A charge amplifier on a round circuit board picks up very small signals and needs a grounded metal screen over it and over its input lead. From the board's centre and upper face, that lead rises at (−16.5, 0), loops 3.5 mm high and lands on pads at (−14.4, −4.5) and (−18.6, −4.5); a drive lead in a 2.5 mm hole at (3, 0) must stay outside, as must a hexagonal spacer, 5.5 mm across flats, at (−23.8, −13.8), and solder tails hang 9.6 mm above the board. Tracks run out under the screen's edge and must not be shorted, the screen is fitted after the lead has been soldered, and 3,000 are needed a year.

The screen goes on last and is soldered to the board, so I choose nickel silver, which takes solder without plating. At 3,000 a year a laser-cut blank with four bent walls needs no drawing tool.

It is 22 × 20 mm, centred at x = −11. Its near edge lies 1.75 mm short of the drive lead's hole, and the input lead and both pads are covered. In 0.3 mm sheet, 5 mm of height leaves 4.7 mm inside, 1.2 mm over the lead's loop and well below the tails above.

Only the two end walls reach the board. Each has a notch 4 mm wide and 0.5 mm high in the middle, which leaves two feet. The side walls stop 0.5 mm short, so tracks pass under them and through the notches. The blank's corners are cut back 1 mm, so the walls bend without fouling each other.

The part in CadQuery (millimetres):

```python
"""Shield, drawn upside down: the outside of its top lies at z = 0, and its feet end at z = 5.

The origin is at the shield's own centre, which comes to x = -11 on the board.
"""

import math

import cadquery as cq

SHIELD_L = 22
SHIELD_W = 20
SHIELD_H = 5
SHIELD_T = 0.3
SHIELD_CORNER = 1
SHIELD_GAP, SHIELD_NOTCH = 0.5, 4  # the shield stands on four feet, and clears the tracks between them


def flange(reach, width, height, t):
    """A flange bent up at a radius of one thickness; its outer face lies at x = reach."""
    x, z = reach - 2 * t, 2 * t  # centre of the bend
    s = math.sqrt(0.5)
    return (
        cq.Workplane("XZ")
        .moveTo(x, 0)
        .threePointArc((x + 2 * t * s, z - 2 * t * s), (reach, z))
        .lineTo(reach, height)
        .lineTo(reach - t, height)
        .lineTo(reach - t, z)
        .threePointArc((x + t * s, z - t * s), (x, t))
        .close()
        .extrude(width / 2, both=True)
    )


def shield_outline(end_leg, side_leg):
    """The shield in the flat, with its end and side walls running this far past the start of their bends."""
    return (
        cq.Sketch()
        .rect(SHIELD_L - 4 * SHIELD_T + 2 * end_leg, SHIELD_W - 2 * SHIELD_CORNER)
        .rect(SHIELD_L - 2 * SHIELD_CORNER, SHIELD_W - 4 * SHIELD_T + 2 * side_leg)
        .clean()
    )


end = flange(SHIELD_L / 2, SHIELD_W - 2 * SHIELD_CORNER, SHIELD_H, SHIELD_T)
side = flange(SHIELD_W / 2, SHIELD_L - 2 * SHIELD_CORNER, SHIELD_H - SHIELD_GAP, SHIELD_T)

shield = cq.Workplane("XY").placeSketch(shield_outline(0, 0)).extrude(SHIELD_T)
for angle in (0, 180):
    shield = shield.union(end.rotate((0, 0, 0), (0, 0, 1), angle))
    shield = shield.union(side.rotate((0, 0, 0), (0, 0, 1), angle + 90))

notch = (
    cq.Workplane("XY", origin=(0, 0, SHIELD_H - SHIELD_GAP))
    .box(SHIELD_L, SHIELD_NOTCH, SHIELD_GAP, centered=(True, True, False))
)

result = shield.cut(notch)
```
